Body of a small screwdriver-operated ball cock, through which a tester reads water pressure. Each assembly has four: 40,000 a year. Datum: the ball's centre, z towards the outlet.

- Below: a 1/8 NPT female port, its mouth at z = −14.
- Ball 12 mm, bored 4.8 mm. The lower seat ring is 8.9 mm across, and its O-ring needs a floor at z = −7.
- Above: a fitting with M14 × 0.75 male thread from z = 5.2. Its hexagon lands at z = 11 with 15 N m, over an O-ring of 14 mm bore and 1 mm cord.
- Stem, square to z: shank 8.4 mm, 9.6 mm collar, 8.4 mm long, its outer end 13 mm from the datum. It is put in from inside and must not blow out.
- One cock in four carries a snap-on sensor clip, bored 19 mm below and 21 mm above z = 3, with a 12.7 mm hole round the stem.
- 12.1 bar, 82 °C, under 0.25 % lead.

At 40,000 a year a hot forging pays. It brings the stem's boss with it, on the parting plane, and is then turned and cross drilled. Lead-free phosphor bronze is apt to crack when forged hot, so the forger must prove it first or offer a lead-free silicon brass.

Everything enters from the top. The cavity is 13.25 mm wide below its thread, enough for the 8.4 mm long stem to go in crosswise and then out into its bore. That bore narrows from 9.8 to 8.5 mm by a 30° cone, which leads in the stem's O-ring and then holds the collar.

The lower seat's pocket is 9 mm across with its floor at z = −7, and a 4.8 mm way runs on through the pipe nipple. At the top, a recess 0.75 mm deep squeezes the fitting's 1 mm O-ring by 25 % when the hexagon lands.

The outside is 19 mm across, stepping to 21 mm at z = 3, so the clip grips two diameters. The boss is 12.5 mm. A 15 mm hexagon above the nipple takes the wrench, also against the fitting's 15 N m.

The part in OpenSCAD (millimetres):

```openscad
// Cock body.

$fn = 96;
eps = 0.01;

NPT_8 = [10.2, 0.941];
FITTING_M = [14, 0.75];
RAMP = 1 / tan(30);  // length of an O-ring's lead-in for each mm that it narrows
SQUEEZED = 0.75;
COCK_FOOT = -21;
COCK_TOP = 11;
COCK_AF = 15;
COCK_BOSS_D = 12.5;
COCK_BOSS_Y = 13.3;
COCK_PORT_R = 2.4;
COCK_SEAT_R = 4.5;
COCK_SEAT_Z = 7;
COCK_CORD = 1;
COCK_THREAD_Z = 5;
FITTING_SEAL_R = 8.15;
COCK_BORE = 8.5;
COCK_COLLAR_D = 9.6;
COCK_COLLAR_Y = 6.9;
COCK_R = 9.5;
COCK_BAND_R = 10.5;
COCK_BAND_Z = [2.6, 3.4];

// Radius of the hole in which a thread is cut.
function minor(thread) = (thread[0] - thread[1]) / 2;

// Points of the short arc between two points, bulging to the left of the way from a to b.
function radius_arc(a, b, r, steps = 16) =
    let (
        d = (b - a) / norm(b - a),
        h = sqrt(r * r - pow(norm(b - a) / 2, 2)),
        c = (a + b) / 2 + h * [d[1], -d[0]],
        from = atan2(a[1] - c[1], a[0] - c[0]),
        to = atan2(b[1] - c[1], b[0] - c[0])
    )
    [for (i = [0:steps]) let (t = from + (to - from) * i / steps) c + r * [cos(t), sin(t)]];

// Revolves an outline of [along, radius] points, closed to its axis, about z.
module spin(outline) {
    rotate_extrude()
        polygon([
            [0, outline[0][0]],
            for (p = outline) [p[1], p[0]],
            [0, outline[len(outline) - 1][0]]
        ]);
}

// Spanner flats along z, their corners turned off at both ends.
module flats(across, start, end, sides = 6, turn = 0, chamfer = 0.5) {
    corner = across / 2 / cos(180 / sides) + 0.1;
    edge = across / 2 - 0.1;
    intersection() {
        translate([0, 0, start - eps])
            rotate(turn)
                cylinder(d = across / cos(180 / sides), h = end - start + 2 * eps, $fn = sides);
        spin([[start, edge], [start + chamfer, corner], [end - chamfer, corner], [end, edge]]);
    }
}

COCK_NIPPLE = [[COCK_FOOT, NPT_8[0] / 2 - 0.7], [COCK_FOOT + 0.7, NPT_8[0] / 2], [-9.8, NPT_8[0] / 2]];
FITTING_SEAL_Z = COCK_TOP - SQUEEZED * COCK_CORD;
COCK_CAVITY = [
    [COCK_TOP + eps, FITTING_SEAL_R],
    [FITTING_SEAL_Z, FITTING_SEAL_R],
    [FITTING_SEAL_Z, FITTING_M[0] / 2],
    [COCK_THREAD_Z, FITTING_M[0] / 2],
    [COCK_THREAD_Z, minor(FITTING_M)],
    [-3.2, minor(FITTING_M)],
    [-5, 5],
    [-5, COCK_SEAT_R],
    [-COCK_SEAT_Z, COCK_SEAT_R],
    [-COCK_SEAT_Z, COCK_PORT_R]
];
COCK_RAMP = [
    [COCK_COLLAR_Y, COCK_COLLAR_D / 2 + 0.1],
    [COCK_COLLAR_Y + ((COCK_COLLAR_D - COCK_BORE) / 2 + 0.1) * RAMP, COCK_BORE / 2]
];  // leads the stem's O-ring in, and then bears the collar

// Forged, parted on x = 0.
module cock_outside() {
    spin(concat(
        COCK_NIPPLE,
        [[-9.8, 6.7], [-9, 7.45]],
        radius_arc([-6, 7.45], [-4.2, COCK_R], 2.5),
        [
            [COCK_BAND_Z[0], COCK_R],
            [COCK_BAND_Z[1], COCK_BAND_R],
            [COCK_TOP, COCK_BAND_R]
        ]
    ));
    flats(COCK_AF, -9, -4, turn = 30, chamfer = 1);
    // boss
    rotate([90, 0, 0])
        cylinder(d = COCK_BOSS_D, h = COCK_BOSS_Y);
}

module body() {
    collar = COCK_RAMP[0][1];
    bore = COCK_BORE / 2;
    difference() {
        cock_outside();
        spin(concat(COCK_CAVITY, [[COCK_FOOT - eps, COCK_PORT_R]]));
        rotate([90, 0, 0])
            spin(concat(
                [[3, collar]],
                COCK_RAMP,
                [[COCK_BOSS_Y - 0.4, bore], [COCK_BOSS_Y + eps, bore + 0.4 + eps]]
            ));
    }
}

body();
```
